The frame of a hand riveter holds the nose in front and two levers behind, while a pull rod slides through it. Distances are from the line of the lever pivots, forwards along the rod's axis.

- Lever pivots: 25.5 mm either side of the axis, square to it. Each turns in a hard steel liner, 8.9 mm across and 14.3 mm long, between two lever plates 14.5 mm apart.
- Rod: 12.94 mm across, sliding 12.7 mm.
- Crosshead on the rod: 35 mm wide, 14 mm thick, front corners chamfered 3 mm. It moves between the pivots and stops against the frame at 11 mm.
- Nose sleeve: M20 × 1, its end at 47 mm. A lock nut bears on the frame at 68 mm.
- Load: 11 kN in use, 14 kN at times. The sleeve pushes back; each pivot pushes forwards with half and also outwards, up to 7.4 kN in all.
- Light, for outdoor hand use; 8,000 a year.

The load enters on the axis and leaves 25.5 mm to each side, so the frame is a barrel with two ears, and the ears' roots are the critical place. Die-cast A380 gives this shape at low mass, and 8,000 a year carries the die.

The ears are 13.6 mm thick, which leaves 0.45 mm to each lever plate. Their 9 mm holes bear 7,400 / (8.9 × 13.6) = 61 MPa. Two pockets, 7 and 4.5 mm deep, core each ear from below, with a rib between them to brace the root. The inside corners have R3, which the crosshead's chamfers clear. I estimate slight local yielding there at 14 kN but none at 11 kN; a test must confirm it.

The ears stand 36 mm apart at the barrel, for the 35 mm crosshead. The rod runs in a 13 mm guide, 23.5 mm long. In front, a 29 mm collar leaves 4.5 mm of wall round the M20 thread, which holds the sleeve over about 20 mm. Fits are machined, then masked for powder coating.

The model, in FreeCAD:

```python
"""Body. x = 0 is the line of the lever pivots; the nose points to -x."""

from math import asin, atan2, cos, degrees, radians, sin, sqrt, tan

import FreeCAD as App
import Part
from FreeCAD import Vector

LINK = 170
OPEN = 22.5
EAR_Y, LEVER, SHORT_ARM, ARM_ANGLE = 25.5, 68, 14.5, 106
SLOT_X = 8.5
BUSH_SEAT = 9  # the ears' holes
BARREL_FRONT, COLLAR_L, COLLAR_D, BARREL_D = -68, 21, 29, 28
EAR_ROOT, EAR_TOP, EAR_ARC, EAR_INSIDE, INSIDE_R = (-48, 11.5), (-4, 34.5), 100, 18, 3
EAR_T, EAR_END, EAR_R, ROOT_R = 13.6, 8, 1.5, 5
GUIDE_D, BODY_THREAD_L, BODY_BORE_L = 13, 24, 33
EAR_POCKETS = [([(-35, 13.5), (-17, 13.5), (-17, 17), (-35, 17)], 7), ([(-25, 20), (-11.5, 21), (-8.5, 28), (-25, 23.5)], 4.5)]  # (outline, depth) under an ear; the rib between them braces its root
POCKET_R = 1.6
DRAFT, CORE_DRAFT, CORE_FILLET = 1.5, 2.5, 1  # of the die casting
PITCH = 1  # of all cut threads
SLEEVE_THREAD = 20
EDGE = 0.5

ORIGIN, X, Y, Z = Vector(0, 0, 0), Vector(1, 0, 0), Vector(0, 1, 0), Vector(0, 0, 1)


def slope(angle):
    return tan(radians(angle))


def polar(length, angle):
    return Vector(length * cos(radians(angle)), length * sin(radians(angle)), 0)


def lever_angle(link_angle):
    return degrees(asin((polar(LINK / 2, link_angle).y - EAR_Y) / LEVER))


def bush_place(link_angle):
    return Vector(0, EAR_Y, 0) + polar(SHORT_ARM, lever_angle(link_angle) - ARM_ANGLE)


BARREL_BACK = bush_place(OPEN).x - SLOT_X


def rounded(outline, radius):
    """The corners of a counter-clockwise convex outline, for drafted()."""
    points = [Vector(x, y, 0) for x, y in outline]
    corners = []
    for i, point in enumerate(points):
        before = point - points[i - 1]
        after = points[(i + 1) % len(points)] - point
        start = degrees(atan2(before.y, before.x)) - 90
        turn = degrees(before.getAngle(after))
        centre = point - polar(radius / cos(radians(turn / 2)), start + turn / 2)
        corners.append((centre, radius, start, start + turn))
    return corners


def drafted(corners, z, height, draft, fillet):
    """A solid that narrows from z upwards, with its top edges filleted.

    The corners run counter-clockwise, each (centre, radius, first angle, last angle)
    of the outward normal; a hollow corner has a negative radius.
    """
    sections = []
    for level, inset in [(z, 0), (z + height, height * slope(draft))]:
        up = Vector(0, 0, level)
        edges = []
        for i, (centre, radius, start, end) in enumerate(corners):
            last_centre, last_radius, _, last_end = corners[i - 1]
            a = up + last_centre + polar(last_radius - inset, last_end)
            b = up + centre + polar(radius - inset, start)
            if a.distanceToPoint(b) > 0.001:
                edges.append(Part.makeLine(a, b))
            if radius > 0:
                edges.append(Part.makeCircle(radius - inset, up + centre, Z, start, end))
            else:
                edges.append(Part.makeCircle(inset - radius, up + centre, Z, end + 180, start + 180))
        sections.append(Part.Wire(edges))
    solid = Part.makeLoft(sections, True, True)
    top = max(solid.Faces, key=lambda f: f.CenterOfMass.z)
    return solid.makeFillet(fillet, top.Edges)


def body_window(past):
    """The room between the ears, drawn on past their ends."""
    end = EAR_END + past
    wide = EAR_INSIDE + (end - BARREL_BACK) * slope(DRAFT)
    half = COLLAR_D / 2 + 1
    outline = [(BARREL_BACK, -EAR_INSIDE), (end, -wide), (end, wide), (BARREL_BACK, EAR_INSIDE)]
    points = [Vector(x, y, -half) for x, y in outline]
    window = Part.Face(Part.makePolygon(points + points[:1])).extrude(Vector(0, 0, 2 * half))
    corners = [
        e for e in window.Edges
        if e.BoundBox.ZLength > half and e.BoundBox.XMax < BARREL_BACK + 0.01
    ]
    return window.makeFillet(INSIDE_R, corners)


def ear_pockets():
    pockets = []
    for outline, depth in EAR_POCKETS:
        pocket = drafted(rounded(outline, POCKET_R), -EAR_T / 2 - EDGE, EDGE + depth, CORE_DRAFT, CORE_FILLET)
        pockets += [pocket, pocket.mirror(ORIGIN, Y)]
    return pockets


def ear_corners():
    """The plan of an ear; its root ends inside the barrel."""
    back, inside = BARREL_BACK + INSIDE_R + EDGE, EAR_INSIDE - EAR_R - EDGE
    root, top = Vector(*EAR_ROOT, 0), Vector(*EAR_TOP, 0)
    chord = top - root
    to_centre = Vector(chord.y, -chord.x, 0).normalize()
    arc = (root + top) * 0.5 + to_centre * sqrt(EAR_ARC**2 - (chord.Length / 2) ** 2)
    top_y = EAR_TOP[1] - EAR_END
    top_x = arc.x - sqrt((EAR_ARC - EAR_END) ** 2 - (top_y - arc.y) ** 2)
    arc_start = degrees(atan2(top_y - arc.y, top_x - arc.x))
    arc_end = degrees(atan2(root.y - arc.y, root.x - arc.x))
    root_centre = arc + polar(EAR_ARC - INSIDE_R, arc_end)
    return [
        (Vector(0, inside + EAR_END, 0), EAR_END, -90, 0),
        (Vector(0, top_y, 0), EAR_END, 0, 90),
        (Vector(top_x, top_y, 0), EAR_END, 90, arc_start),
        (arc, EAR_ARC, arc_start, arc_end),
        (root_centre, INSIDE_R, arc_end, 270),
        (Vector(back - INSIDE_R, root_centre.y, 0), INSIDE_R, -90, 0),
        (Vector(back + INSIDE_R, inside - INSIDE_R, 0), -INSIDE_R, 0, -90),
    ]


def body_casting():
    """The body before its holes: barrel, collar and two cored ears."""
    step = BARREL_FRONT + COLLAR_L
    half_ear = drafted(ear_corners(), 0, EAR_T / 2, DRAFT, EAR_R)
    ear = half_ear.fuse(half_ear.mirror(ORIGIN, Z)).removeSplitter()

    outline = [(BARREL_FRONT, 0), (0, 0), (0, BARREL_D / 2), (step + 1, BARREL_D / 2), (step, COLLAR_D / 2), (BARREL_FRONT, COLLAR_D / 2)]
    points = [Vector(x, y, 0) for x, y in outline]
    barrel = Part.Face(Part.makePolygon(points + points[:1])).revolve(ORIGIN, X, 360)

    root_l = EAR_ROOT[0] + 2 * ROOT_R
    wide = BARREL_D + ROOT_R
    core = Part.makeCylinder(BARREL_D / 2, -root_l, Vector(root_l, 0, 0), X)
    core = core.rotated(ORIGIN, X, -90)  # hides the seam in an ear
    roots = core.fuse(Part.makeBox(-root_l, wide, EAR_T, Vector(root_l, -wide / 2, -EAR_T / 2))).removeSplitter()
    corners = [
        e for e in roots.Edges
        if e.BoundBox.XLength > -root_l - 0.01
        and abs(e.CenterOfMass.y) < BARREL_D / 2
        and abs(abs(e.CenterOfMass.z) - EAR_T / 2) < 0.01
    ]
    roots = roots.makeFillet(ROOT_R, corners)

    casting = barrel.fuse(roots).removeSplitter()
    casting = casting.fuse(ear).fuse(ear.mirror(ORIGIN, Y)).removeSplitter()
    casting = casting.cut(body_window(1))
    for pocket in ear_pockets():
        casting = casting.cut(pocket)
    return casting


front = Vector(BARREL_FRONT, 0, 0)
body = body_casting()
body = body.cut(Part.makeCylinder(SLEEVE_THREAD / 2, BODY_THREAD_L, front, X))
body = body.cut(Part.makeCylinder((SLEEVE_THREAD - PITCH) / 2, BODY_BORE_L, front, X))
body = body.cut(Part.makeCylinder(GUIDE_D / 2, -BARREL_FRONT, front, X))
body = body.cut(
    Part.makeCone(GUIDE_D / 2, GUIDE_D / 2 + EDGE, EDGE, Vector(BARREL_BACK - EDGE, 0, 0), X)
)  # leads the rod in
for y in (EAR_Y, -EAR_Y):
    body = body.cut(Part.makeCylinder(BUSH_SEAT / 2, 2 * EAR_T, Vector(0, y, -EAR_T)))

result = body.removeSplitter()
Part.show(result)
```
